A spraying drone needs a tank for 10 litres of farm chemicals that also carries its neighbours. From the ground under the craft's centre, nose toward -y: four shelves rising outward at 25 degrees carry it from below, with M5 screws at (±126, ±60, 280), beside 18 mm legs leaning 25 degrees through (±159, ±60, 295). A plate with 4.2 kg of batteries takes M5 at x = ±30, y = -92 and 122, z = 314, held by two 20 mm straps passing beneath it at y = -40 and 70. A pump plate (four M5, ±46 by ±22) centres on (0, 105, 201) facing 20 degrees rearward of down, a flow meter (two M5, ±27) on (-116, -34, 201) facing 33 degrees sideways of down, a radar (two M5, ±22) on (0, -165, 212) facing forward. Caps: 107 x 5 thread near the nose, 36 x 4 underneath. Landings triple all weights; 3,000 a year.

This is a closed hollow body with necks pointing two ways and 16 fixing points, and nothing may leak. Rotation moulding in HDPE makes it in one piece without a seam to weld. One mould has to give about 12 a working day, which suits the process, and HDPE stands up to farm chemicals.

The wall is 3.5 mm. Each brass M5 insert sits in a blind pocket, 9.5 mm wide and 13 deep, with the wall running unbroken behind it, so no screw opens a leak path. Four ledges rest on the shelves; at three times the weight each takes about 120 N.

Side and rear faces slope down to a small flat sump, so the liquid runs to the outlet. Two channels across the top let the battery straps pass under their plate, and a shallow hollow stiffens the large facet at each front corner. The filler stands on a bulge at the nose, tilted 10 degrees forward for pouring. Both mouths are cut after moulding, to 90 and 25 mm.

CAD program (FreeCAD, mm):

```python
"""Tank."""

import math
import FreeCAD as App
import Part
from FreeCAD import Vector


def sin(degrees):
    return math.sin(math.radians(degrees))


def cos(degrees):
    return math.cos(math.radians(degrees))


def tan(degrees):
    return math.tan(math.radians(degrees))


def four(x, y):
    return [(-x, -y), (x, -y), (x, y), (-x, y)]


LEG_X = 118
LEG_Y = 60
LEG_LEAN = 25
KNEE_Z = 383
TANK_WALL, TANK_EDGE = 3.5, 10
TANK_TOP, TANK_BELT, TANK_CHINE, TANK_BOTTOM = 314, 258, 228, 155
TANK_FRONT, TANK_REAR, SUMP_X, SUMP_REAR = -165, 178, 45, -20
TANK_OFF = 16
TANK_CLAMP_Z = 295
LEDGE_BACK = 52
LEDGE_W = 42
LEDGE_BOLT = 36
SCOOP_DEPTH, SCOOP_SLOPE = 5, 22
INSERT_D = 10
INSERT_L = 12
POCKET_D, POCKET_L = INSERT_D - 0.5, INSERT_L + 1  # the hot knurl sinks into the wall, and the melt has room under it
TOP_X, BELT_X = (LEG_X + (KNEE_Z - z) * tan(LEG_LEAN) - TANK_OFF / cos(LEG_LEAN) for z in (TANK_TOP, TANK_BELT))
TANK_BELLY = [(TOP_X, -92, TANK_TOP), (66, -135, TANK_TOP), (TOP_X, 102, TANK_TOP), (78, 152, TANK_TOP),
              (BELT_X, -108, TANK_BELT), (70, TANK_FRONT, 275), (BELT_X, 110, TANK_BELT), (90, TANK_REAR, TANK_BELT),
              (BELT_X, -102, TANK_CHINE), (62, TANK_FRONT, 186), (BELT_X, 110, TANK_CHINE), (90, TANK_REAR, TANK_CHINE),
              (SUMP_X, -135, TANK_BOTTOM), (SUMP_X, SUMP_REAR, TANK_BOTTOM)]
TANK_NOSE = [(74, 64, 0), (68, -26, 0), (32, -64, 0), (98, 70, -36), (76, -24, -30), (38, -64, -22), (74, 66, -90)]  # from the filler's foot
FILLER_AT = (0, -192, 307)
FILLER_TILT = 10
FILLER_D = 107
FILLER_H = 34
OUTLET_Y = -70
OUTLET_D = 36
OUTLET_H = 22
FILLER_HOLE = 90
OUTLET_HOLE = 25
FILLER_PLAY, OUTLET_PLAY = 1.7, 1.3  # off the necks' threads, for the scatter of both mouldings
PLATE_Y = 15
PLATE_SCREWS = four(30, 107)
BELT_Y = 55
BELT_W = 20
PUMP_Y = 105
PUMP_INSERTS = four(46, 22)
METER_X = -116
METER_Y = -34
METER_SCREW = 27
RADAR_Z = 212
RADAR_INSERT = 22


def frame(origin, z, x):
    z, x = Vector(*z), Vector(*x)
    return App.Placement(Vector(*origin), App.Rotation(x, z.cross(x), z, "ZXY"))


def pos(x, y, z):
    return App.Placement(Vector(x, y, z), App.Rotation())


def turn(axis, angle):
    return App.Placement(Vector(0, 0, 0), App.Rotation(axis, angle))


def placed(shape, place):
    return shape.transformed(place.toMatrix())


X_AXIS, Z_AXIS = Vector(1, 0, 0), Vector(0, 0, 1)
FLIP = turn(X_AXIS, 180)


def on_leg(side, end, z):
    """A frame on a leg's axis: x outward, y away from the craft's middle, z along the leg."""
    at = (side * (LEG_X + (KNEE_Z - z) * tan(LEG_LEAN)), end * LEG_Y, z)
    out = Vector(side * cos(LEG_LEAN), 0, sin(LEG_LEAN))
    return frame(at, out.cross(Vector(0, end, 0)), out)


TANK_CLAMPS = [on_leg(side, end, TANK_CLAMP_Z) * turn(X_AXIS, 180 * (side != end)) for side, end in four(1, 1)]
FILLER = pos(*FILLER_AT) * turn(X_AXIS, FILLER_TILT)
OUTLET = pos(0, OUTLET_Y, TANK_BOTTOM) * FLIP
REAR_SLOPE = (TANK_CHINE - TANK_BOTTOM) / (TANK_REAR - SUMP_REAR)
SIDE_SLOPE = (TANK_CHINE - TANK_BOTTOM) / (BELT_X - SUMP_X)
PUMP_SEAT = frame((0, PUMP_Y, TANK_BOTTOM + (PUMP_Y - SUMP_REAR) * REAR_SLOPE), (0, REAR_SLOPE, -1), (1, 0, 0))
METER = frame((METER_X, METER_Y, TANK_BOTTOM - (METER_X + SUMP_X) * SIDE_SLOPE), (-SIDE_SLOPE, 0, -1), (-1, 0, SIDE_SLOPE))
RADAR_BRACKET = frame((0, TANK_FRONT, RADAR_Z), (0, -1, 0), (1, 0, 0))
TANK_INSERTS = [*(clamp * pos(-LEDGE_BOLT, 0, 0) * FLIP for clamp in TANK_CLAMPS),
                *(pos(x, y + PLATE_Y, TANK_TOP) for x, y in PLATE_SCREWS),
                *(PUMP_SEAT * pos(x, y, 0) for x, y in PUMP_INSERTS),
                *(METER * pos(0, y, 0) for y in (-METER_SCREW, METER_SCREW)),
                *(RADAR_BRACKET * pos(x, 0, 0) for x in (-RADAR_INSERT, RADAR_INSERT))]


def polygon(points):
    return Part.Face(Part.makePolygon(points + points[:1]))


def turned(points):
    """A solid of revolution about z, from (radius, z)."""
    profile = polygon([Vector(r, 0, z) for r, z in points])
    return Part.makeSolid(profile.revolve(Vector(0, 0, 0), Z_AXIS, 360))


def drilled(holes):
    """What the drills take out, with their points."""
    return [placed(turned([(0, -1), (d / 2, -1), (d / 2, depth), (0, depth + 0.3 * d)]), place * FLIP) for place, d, depth in holes]


def facets(points):
    """The planes round the convex hull of some points, each as a point and the normal outward."""
    planes = []
    for i, a in enumerate(points):
        for j in range(i + 1, len(points)):
            for k in range(j + 1, len(points)):
                normal = (points[j] - a).cross(points[k] - a)
                if normal.Length < 1e-6:
                    continue
                normal.normalize()
                heights = [(p - a).dot(normal) for p in points]
                if min(heights) > -1e-6:
                    normal = normal * -1
                elif max(heights) > 1e-6:
                    continue
                if all((normal - other).Length > 1e-6 for _, other in planes):
                    planes.append((a, normal))
    return planes


def faceted(corners, edge, wall=0):
    """A facetted body through the corners of its right half, with rounded edges; with wall, the room inside it."""
    body = Part.makeBox(1000, 1000, 1000, Vector(-500, -500, -500))
    for at, normal in facets([Vector(side * x, y, z) for x, y, z in corners for side in (-1, 1)]):
        outside = Part.makeBox(4000, 4000, 2000, Vector(-2000, -2000, 0))
        outside.Placement = App.Placement(at - normal * edge, App.Rotation(Z_AXIS, normal)) * outside.Placement
        body = body.cut(outside)
    return Part.makeSolid(body.Solids[0].makeOffsetShape(edge - wall, 1e-4, inter=True, join=0))


def ledge_recess(wall):
    """The hollow under a ledge, in the frame of its clamp."""
    corners = [(LEDGE_W / 2 + (x + LEDGE_BACK) * tan(6), x, z) for x in (-LEDGE_BACK, 10) for z in (0, -130)]
    return placed(faceted(corners, 6, -wall), turn(Z_AXIS, -90))


def scoop(corners, wall):
    """A shallow hollow that stiffens the flat between three corners of the tank."""
    a, b, c = (Vector(*corner) for corner in corners)
    out = (b - a).cross(c - a)
    out.normalize()
    out = out * math.copysign(1, out.x * a.x)
    sides = [(b - c).Length, (c - a).Length, (a - b).Length]
    middle = (a * sides[0] + b * sides[1] + c * sides[2]) * (1 / sum(sides))
    inradius = (b - a).cross(c - a).Length / sum(sides)
    floor = inradius - 5 - SCOOP_DEPTH / tan(SCOOP_SLOPE) + wall * tan(SCOOP_SLOPE / 2)
    wires = []
    for h in (0, SCOOP_DEPTH + 1):
        scale = (floor + h / tan(SCOOP_SLOPE)) / inradius
        wires.append(Part.makePolygon([middle + (p - middle) * scale + out * (h - SCOOP_DEPTH - wall) for p in (a, b, c, a)]))
    return Part.makeLoft(wires, True, True)


def insert_room(wall):
    """The blind pocket for an insert, or with wall the boss that the melt lays over its pin."""
    r = POCKET_D / 2 + wall
    bottom = -POCKET_L - wall
    foot = [(r + 1.5, 0.5 - wall), (r, -1 - wall)] if wall else [(r, 0.5)]
    room = turned([(0, 0.5 - wall), *foot, (r, bottom), (0, bottom)])
    if wall:
        room = room.makeFillet(wall, [e for e in room.Edges if abs(e.CenterOfMass.z - bottom) < 0.01])
    return room


def tank_neck(d, height, wall):
    """A neck, or with wall the room in it, whose corners the melt rounds off."""
    r, top = d / 2 - wall, height - wall
    if wall:
        return turned([(0, -wall - 1), (r + 3, -wall - 1), (r, 2 - wall), (r, top - 1), (r - 1, top), (0, top)])
    return Part.makeCylinder(r, height + 1, Vector(0, 0, -1))


TANK_SCOOPS = [[(side * TANK_BELLY[k][0], *TANK_BELLY[k][1:]) for k in (4, 5, 9)] for side in (-1, 1)]


def rim_edges(shape, body, tools):
    """The edges of a cut shape where the tools' skins pass through the body's."""
    body_skin = Part.makeCompound(body.Shells)
    tool_skin = Part.makeCompound([shell for tool in tools for shell in tool.Shells])
    edges = []
    for e in shape.Edges:
        if e.Degenerated:
            continue
        middle = Part.Vertex(e.valueAt((e.FirstParameter + e.LastParameter) / 2))
        if all(middle.distToShape(skin)[0] < 1e-3 for skin in (tool_skin, body_skin)):
            edges.append(e)
    return edges


def tank_skin(wall=0):
    """The tank's outside, or with wall the room in it."""
    body = faceted(TANK_BELLY, TANK_EDGE, wall)
    for y in (PLATE_Y - BELT_Y, PLATE_Y + BELT_Y):  # channels for the battery straps
        floor, half = TANK_TOP - 4 - wall, BELT_W / 2 + 3 + 0.25 * wall
        channel = [(y - half, floor), (y + half, floor), (y + half + 20, floor + 10), (y - half - 20, floor + 10)]
        body = body.cut(polygon([Vector(-200, *p) for p in channel]).extrude(Vector(400, 0, 0)))
    recess = ledge_recess(wall)
    recesses = [placed(recess, clamp) for clamp in TANK_CLAMPS]
    skin = body.cut(recesses)
    skin = skin.makeFillet(5 - wall, rim_edges(skin, body, recesses))
    skin = skin.cut([scoop(corners, wall) for corners in TANK_SCOOPS])
    skin = skin.fuse(placed(faceted(TANK_NOSE, TANK_EDGE - 2, wall), FILLER))
    necks = ((FILLER, FILLER_D - FILLER_PLAY, FILLER_H), (OUTLET, OUTLET_D - OUTLET_PLAY, OUTLET_H))
    return skin.fuse([placed(tank_neck(d, height, wall), place) for place, d, height in necks]).removeSplitter()


TANK_HOLES = [(FILLER * pos(0, 0, FILLER_H), FILLER_HOLE, 5), (OUTLET * pos(0, 0, OUTLET_H), OUTLET_HOLE, 5)]


def tank_blank():
    """One shut shell with both necks; its wall runs unbroken round the inserts' pockets."""
    boss, pocket = insert_room(TANK_WALL), insert_room(0)
    room = tank_skin(TANK_WALL).cut([placed(boss, place) for place in TANK_INSERTS])
    tank = tank_skin().cut([placed(pocket, place) for place in TANK_INSERTS])
    return tank.cut(room)


result = tank_blank()
for cutter in drilled(TANK_HOLES):
    result = result.cut(cutter)

Part.show(result)
```
